The lifting head of a wafer stage carries a glass scale, and this part holds the read head still in front of it, in clean air at 20 to 24 °C. From the midpoint between two countersunk M5 clearance holes, 12 mm apart in the carriage's 8 mm deck and parallel to the scale, the scale's face lies 7 mm in front; the read head is centred 72 mm up and looks at it across 1 mm, with a body 18 mm high, 12 wide and 11 deep, and 34 x 12 x 3 mm ears behind, with M3 clearance holes 27 mm apart in height. The 12 g head meets stops of 70 m/s², the lifting head comes down to 106 mm above the deck, a cable tie needs an M4 thread 24 mm up on the left, seen from the scale, and 150 stands are needed a year.

The read head's ears must sit 12 mm from the scale: 11 mm of body and 1 mm of air. A stand 10 mm thick, centred on its screws, puts its back face exactly there. The ears are screwed to that face and the body looks through a window.

The window is 15 x 21 mm, which leaves 1.5 mm round the body. Its corners have a 2.5 mm radius for the milling cutter. At 22 mm wide the stand keeps a 3.5 mm cheek on each side, and the frame closes above the window to take the upper ear screw. The head loads it with only 0.012 x 70 = 0.8 N.

It is milled lying down from aluminium 6061-T6 and nickel plated. The foot has two M5 threads, 12 mm deep, with 2.5 mm of metal in front and behind. The ear screws get M3 threads, the cable tie an M4 thread in the left edge.

CAD program (CadQuery, mm):

```python
"""Head stand."""

import cadquery as cq


def row(pitch, n):
    return [pitch * (i - (n - 1) / 2) for i in range(n)]


PITCH = {3: 0.5, 4: 0.7, 5: 0.8, 6: 1, 8: 1.25}
THREAD_DEPTH = {3: 8, 4: 10, 5: 12, 6: 14, 8: 14}
HEAD_L = 18
HEAD_W = 12
EAR_HOLES, HEAD_ROOM, HEAD_R = row(27, 2), 3, 2.5
BAR_W = 22
BAR_T = 10
BAR_HOLES = row(12, 2)
STAND_L = 92
STAND_EYE = 72
STAND_TIE_Z = 24
BAR_PLACES = [(x, 0) for x in BAR_HOLES]
STAND_PORT = (-BAR_W / 2, 0, STAND_TIE_Z)


def drilled(body, face, origin, points, d, depth=None):
    return body.faces(face).workplane(origin=origin).pushPoints(points).hole(d, depth)


def tapped(body, face, origin, points, m):
    body = drilled(body, face, origin, points, m, THREAD_DEPTH[m])
    return drilled(
        body, face, origin, points, round(m - PITCH[m], 1), THREAD_DEPTH[m] + 3 * PITCH[m]
    )


window = (
    cq.Workplane("XY", origin=(0, 0, STAND_EYE))
    .box(HEAD_W + HEAD_ROOM, 2 * BAR_T, HEAD_L + HEAD_ROOM)
    .edges("|Y")
    .fillet(HEAD_R)
)

p = cq.Workplane("XY").box(BAR_W, BAR_T, STAND_L, centered=(True, True, False)).cut(window)
p = drilled(p, ">Y", (0, 0, STAND_EYE), [(0, z) for z in EAR_HOLES], 3)
p = tapped(p, "<X", STAND_PORT, [(0, 0)], 4)
p = tapped(p, "<Z", (0, 0, 0), BAR_PLACES, 5)

result = p
```
